A survey drone's port wing panel needs a filling that holds its 0.8 mm skins in shape and ties them to the spars; 40 a year. From the panel's root, the space runs from 18 to 910 mm. The section is flat-bottomed and 12% thick, with a chord of 240 mm at the root, 163 at 600 and 98 at 920. Its trailing edge lies 168 mm behind the spar's axis at the root and runs 6.5° forward. Spar tubes lie in line: 18 mm diameter out to 220 mm, 14 mm to 540 and 10 mm to 810, their axis 14.5 mm above the underside at the root and sinking 0.5° outboard. A servo reaches 10.8 mm above the underside inside a 74 × 48 mm frame centred at 398 mm, 41 mm behind the spar, its long sides parallel to the aileron's hinge line; its lead and plug come from the root, 70 mm behind the spar. An aileron's front wall stands 11 mm ahead of a 376 mm hinge line from 380 mm, 82 mm behind the spar, swept 6.5° forward. The wall, and a hinge block behind it at each end, reach 17 mm past both ends of that line.

Rigid polystyrene foam fills this volume for very little weight, and bonded all over it stops the thin skins from buckling. I rout it from board in two set-ups, top and underside.

So that two set-ups are enough, every bed and pocket opens downward. The tubes lie in upright slots 0.2 mm wider than themselves, and the core is lowered over them once they are in the lower skin.

The servo's bay is 76 × 50 mm, 1 mm clear of the frame on each side. Its roof is at 11.3 mm, 0.5 mm above the servo. A 14 mm duct leads to it from the root and lets the plug through. Pocket corners have 5 mm radii for the cutter.

The outline stays 0.15 mm inside the skins for glue and ends about 9 mm short of the trailing edge, where foam would be too thin to handle. Behind the aileron's front wall it is cut away.

The part in CadQuery (millimetres):

```python
"""Port outer core."""

import math
import cadquery as cq

BOND = 0.15  # glue line
RIB = 3
CHORD, TRAILING_Y = 240, 168
INCIDENCE, CROWN, FLAT_FROM = 2, 0.235, 0.22  # the chord's slope, the fullness of the top, where the flat begins
SKIN = 0.8
CORE_CORNER, CORE_SHORT, GROOVE_END = 5, 8, 4  # the cores are rigid polystyrene foam (XPS), bonded all over
SPIGOT = 10
DIHEDRAL, SPAR_DIHEDRAL, TRAILING_SWEEP = 4.5, 4, 6.5
PLANFORM = ((0, CHORD), (300, 205), (600, 163), (780, 132), (920, 98))  # chord along the outer panel
ROOT_PLATE, PANEL_END = 8, PLANFORM[-1][0]
SPAR = (24, 20)
SPAR_Z = 14.5


class JOINER:
    d, outboard = 18, 220


OUTER_SPAR, OUTER_SPAR_SPAN = (14, 10), (110, 540)
TIP_SPAR, TIP_SPAR_SPAN = (10, 8), (470, 810)
SERVO_DUCT_Y = 70
SERVO_DUCT = 14
SURFACE_LENGTH = 376
SURFACE_GAP = 0.6


class AILERON:
    start, chord, nose = 380, 42, 6
    horn, reach, floor = 40, 46, SKIN - 6


HINGE_BLOCK = 16
WEB_Y = -8


class SERVO:
    thick, x, lead_y, headroom = 10, (-33, -3), 10, 0.5


class SERVO_HATCH:
    size, centre = (62, 40), (-17, 7)


X = cq.Vector(1, 0, 0)
FAR = 400


def sin(angle):
    return math.sin(math.radians(angle))


def cos(angle):
    return math.cos(math.radians(angle))


def tan(angle):
    return math.tan(math.radians(angle))


def blend(rows, at):
    """The row at a station, on smooth curves through the rows that never overshoot them."""
    k = min(max(sum(r[0] <= at for r in rows) - 1, 0), len(rows) - 2)
    rates = [[(v - u) / (b[0] - a[0]) for u, v in zip(a, b)] for a, b in zip(rows, rows[1:])]
    slopes = [rates[0], *([2 * p * q / (p + q) if p * q > 0 else 0 for p, q in zip(a, b)] for a, b in zip(rates, rates[1:])), rates[-1]]
    h = rows[k + 1][0] - rows[k][0]
    t = (at - rows[k][0]) / h
    return [(1 + 2 * t) * (1 - t) ** 2 * a + t * (1 - t) ** 2 * h * p + t * t * (3 - 2 * t) * b + t * t * (t - 1) * h * q
            for a, b, p, q in zip(rows[k], rows[k + 1], slopes[k], slopes[k + 1])]


def stations(start, end, step):
    count = max(round((end - start) / step), 2)
    return [start + (end - start) * k / count for k in range(count + 1)]


def wing_edges(x, chord, trailing, side, inset, short=0):
    """The upper (1) or lower (-1) line of the wing's section from nose to tail, inset from the outside, ending short of the trailing edge."""
    core = chord - 2 * SKIN
    depth = min(core, CHORD + (core - CHORD) / 2)  # above CHORD, depth would grow half as fast as chord

    def inside(u):
        rise = tan(INCIDENCE) * (1 - u)
        bulge = CROWN * math.sqrt(u) * (1 - u) * (1 + u / 10) if side > 0 else -rise * math.sqrt(1 - max(1 - u / FLAT_FROM, 0) ** 3)
        return cq.Vector(x, trailing - SKIN - (1 - u) * core, SKIN + (rise + bulge) * depth)

    def point(u):
        out = X.cross(inside(u + 1e-6) - inside(u)).normalized() * side if u else cq.Vector(0, -cos(INCIDENCE), sin(INCIDENCE))
        return inside(u) + out * (SKIN - inset)

    end = 1 - short / core
    last, count = (end, 14) if side > 0 else (FLAT_FROM, 10)
    curve = cq.Edge.makeSpline([point(last * (k / count) ** 2) for k in range(count + 1)], parameters=list(range(count + 1)))
    return [curve] if side > 0 else [curve, cq.Edge.makeLine(curve.endPoint(), point(end))]


def wing_core(x, chord=CHORD, trailing=TRAILING_Y):
    """The section of what is bonded between the skins of an outer panel."""
    upper, lower = (wing_edges(x, chord, trailing, side, SKIN + BOND, CORE_SHORT) for side in (1, -1))
    return cq.Wire.assembleEdges([*upper, cq.Edge.makeLine(upper[-1].endPoint(), lower[-1].endPoint()), *lower])


def panel(s):
    """Station, chord and trailing edge on the outer panel."""
    return s, blend(PLANFORM, s)[1], TRAILING_Y - s * tan(TRAILING_SWEEP)


HINGE = cq.Plane(
    origin=(AILERON.start, panel(AILERON.start)[2] - AILERON.chord / cos(TRAILING_SWEEP), AILERON.nose),
    xDir=(cos(TRAILING_SWEEP), -sin(TRAILING_SWEEP), 0),
    normal=(0, 0, 1),
)


def groove(start, end, d):
    """A bed in the underside of a core, for a tube."""
    width = d + 0.2
    slot = cq.Workplane("YZ", origin=start.toTuple()).center(0, -SPAR[0] / 2).slot2D(SPAR[0] + width, width, 90)
    bed = cq.Solid.extrudeLinear(slot.val(), [], end - start)
    return cq.Workplane(obj=bed).faces("<X or >X").edges().fillet(GROOVE_END)


def servo_pockets():
    """The servo's bay in a core, and the duct that leads to it from a point."""
    top = AILERON.nose + AILERON.floor + SERVO.thick + SERVO.headroom
    x, y = SERVO_HATCH.centre
    bay = (
        cq.Workplane(HINGE)
        .workplane(offset=top - AILERON.nose)
        .center(AILERON.horn + x, y - AILERON.reach)
        .rect(SERVO_HATCH.size[0] + 14, SERVO_HATCH.size[1] + 10)
        .extrude(-FAR)
        .edges("|Z")
        .fillet(CORE_CORNER)
    )
    lead = HINGE.toWorldCoords((AILERON.horn + SERVO.x[0], SERVO.lead_y - AILERON.reach, 0))
    way = cq.Vector(lead.x, lead.y - SERVO_DUCT_Y, 0)
    duct = (
        cq.Workplane(cq.Plane(origin=(0, SERVO_DUCT_Y, top), xDir=way.toTuple(), normal=(0, 0, 1)))
        .center(way.Length / 2, 0)
        .rect(way.Length, SERVO_DUCT)
        .extrude(-FAR)
        .edges("|Z")
        .fillet(CORE_CORNER)
    )
    return bay, duct


def core_cutout():
    """What a core leaves free for the rear web, the hinge blocks and the control surface."""
    beyond = SURFACE_GAP + HINGE_BLOCK + CORE_CORNER
    front, back = WEB_Y - RIB - BOND, 2 * AILERON.chord
    return (
        cq.Workplane(HINGE)
        .center(SURFACE_LENGTH / 2, (front + back) / 2)
        .rect(SURFACE_LENGTH + 2 * beyond, back - front)
        .extrude(FAR, both=True)
        .edges("|Z")
        .fillet(CORE_CORNER)
    )


def on_spar(s):
    """A point of the spar's axis, in the panel."""
    slope = DIHEDRAL - SPAR_DIHEDRAL
    return cq.Vector(SPAR_Z * sin(DIHEDRAL) + s * cos(slope), 0, SPAR_Z * cos(DIHEDRAL) - s * sin(slope))


CORE_STATIONS = stations(ROOT_PLATE + SPIGOT + BOND, PANEL_END - SPIGOT - BOND, 76)
OUTER_TUBES = [(on_spar(start), on_spar(end + GROOVE_END), d) for start, end, d in
               ((0, JOINER.outboard, JOINER.d), (*OUTER_SPAR_SPAN, OUTER_SPAR[0]), (*TIP_SPAR_SPAN, TIP_SPAR[0]))]


def make_port_outer_core():
    core = cq.Workplane(obj=cq.Solid.makeLoft([wing_core(*panel(s)) for s in CORE_STATIONS]))
    for tube in OUTER_TUBES:
        core = core.cut(groove(*tube))
    for pocket in servo_pockets():
        core = core.cut(pocket)
    return core.cut(core_cutout())


result = make_port_outer_core()
```
